Design the piece that ties the right-hand column of a small machine bridge to the underside of its deck, and sets the column square. 400 a year.

Datum: the corner where the column's inner face (x = 0) meets the deck's underside (z = 0), at the middle of the column's 120 mm depth. x points outward, y to the rear. The deck is 8 thick. It has M4 threads at x = -12, y = -38 and 34, holes for 4 mm dowels at x = -12, y = -20 and 16, and an M3 countersunk hole from above at x = -18, y = 52. The column has M5 threads at y = ±50, z = -15, and 4 mm dowel holes at y = ±50, z = -6.

A panel stands at y = 60, a ledge ends at x = -28, and a cable opening begins at z = -41. A hand on the bridge's end can put 51 N m, fore and aft, into this joint. The bridge is also earthed through it.

A plain bar does this: 24 x 24 in section and 116 long, in 6061-T6. It stays inside the panel, the ledge and the cable opening, and is long enough to put the column's screws 100 apart.

Dowels set the position and screws only clamp. Four bores, 8.5 deep, hold the 4 mm dowels by a press fit: two stand up into the deck and two into the column. The M5 screws pass through from the inner side. The M4 screws come from below, with their heads sunk 3.5. An M3 thread at the rear takes the screw from above.

If the bridge is pushed to the rear, the bar tips about its front edge. The rear M4 alone, 92 mm from that edge, would see 51,000 / 92 = 554 N, which is modest for M4.

The bar is milled from a block and tumbled. It stays bare, because a coat would insulate the earth path.

The model, in build123d:

```python
"""Right anchor."""

from build123d import *

DEPTH = 500
REAR = DEPTH / 2
BASE_TOP = 155
SHELL = 2
ANCHOR, ANCHOR_L = 24, 116  # bars that tie the columns to the deck
ANCHOR_OVER = 152, 240  # their screw from above
ANCHOR_X, ANCHOR_UNDER, ANCHOR_DOWELS, ANCHOR_DOWEL_Z = 158, (150, 222), (168, 204), 149  # screws and dowels into the deck, and the dowels into the column
COLUMN_IN = 170
BRIDGE_FRONT = 128
BRIDGE_REAR = REAR - SHELL
BRIDGE_Y = (BRIDGE_FRONT + BRIDGE_REAR) / 2
COLUMN_SCREWS_Y, COLUMN_SCREWS_Z = (138, 238), (54, 140)
CLEAR = {3: 3.4, 4: 4.5, 5: 5.5, 8: 9}  # ISO 273, medium
HEADS = {"Cap": {3: (5.5, 3, 2.5), 4: (7, 4, 3), 5: (8.5, 5, 4)},  # diameter, height, key
         "Button": {3: (5.7, 1.65, 2), 4: (7.6, 2.2, 2.5), 5: (9.5, 2.75, 3)},
         "Flush": {3: (6.72, 1.86, 2), 4: (8.96, 2.48, 2.5)}}
DOWEL_D = 4
DOWEL_IN = 7


def on(point, way=(0, 0, 1), x=None):
    """The place at a point whose z points the given way."""
    return Location(Plane(origin=point, z_dir=way, x_dir=x))


UP = (0, 0, 1)
DOWN = (0, 0, -1)
HIGH = (Align.CENTER, Align.CENTER, Align.MAX)
CUT = Mode.SUBTRACT


def block(xs, ys, zs, mode=Mode.ADD):
    with Locations((sum(xs) / 2, sum(ys) / 2, sum(zs) / 2)):
        Box(abs(xs[1] - xs[0]), abs(ys[1] - ys[0]), abs(zs[1] - zs[0]), mode=mode)


def about(size):
    return -size / 2, size / 2


def holes(points, way, d, depth):
    """Holes from the face that looks the given way. At a thread's major diameter they are tapped."""
    with Locations(*[on(p, way) for p in points]):
        Cylinder(d / 2, depth, align=HIGH, mode=CUT)


def counterbored(points, way, m, depth, sink):
    holes(points, way, CLEAR[m], depth)
    holes(points, way, HEADS["Cap"][m][0] + (0.5 if m == 3 else 1), sink)


def countersunk(points, way, d, mouth, depth):
    holes(points, way, d, depth)
    with Locations(*[on(p, way) for p in points]):
        Cone(d / 2, mouth / 2, (mouth - d) / 2, align=HIGH, mode=CUT)


def dowel_holes(points, way, pressed, depth):
    countersunk(points, way, DOWEL_D + (-0.02 if pressed else 0.02), DOWEL_D + (0.6 if pressed else 0.8), depth)


s = 1

with BuildPart() as part:
    block((-s * ANCHOR, 0), about(ANCHOR_L), (-ANCHOR, 0))
    holes([(-s * ANCHOR, y - BRIDGE_Y, COLUMN_SCREWS_Z[1] - BASE_TOP) for y in COLUMN_SCREWS_Y], (-s, 0, 0), CLEAR[5], ANCHOR)
    holes([(s * (ANCHOR_OVER[0] - COLUMN_IN), ANCHOR_OVER[1] - BRIDGE_Y, 0)], UP, 3, 10)
    counterbored([(s * (ANCHOR_X - COLUMN_IN), y - BRIDGE_Y, -ANCHOR) for y in ANCHOR_UNDER], DOWN, 4, ANCHOR, 3.5)
    dowel_holes([(s * (ANCHOR_X - COLUMN_IN), y - BRIDGE_Y, 0) for y in ANCHOR_DOWELS], UP, True, DOWEL_IN + 1.5)
    dowel_holes([(0, y - BRIDGE_Y, ANCHOR_DOWEL_Z - BASE_TOP) for y in COLUMN_SCREWS_Y], (s, 0, 0), True, DOWEL_IN + 1.5)

result = part.part
```
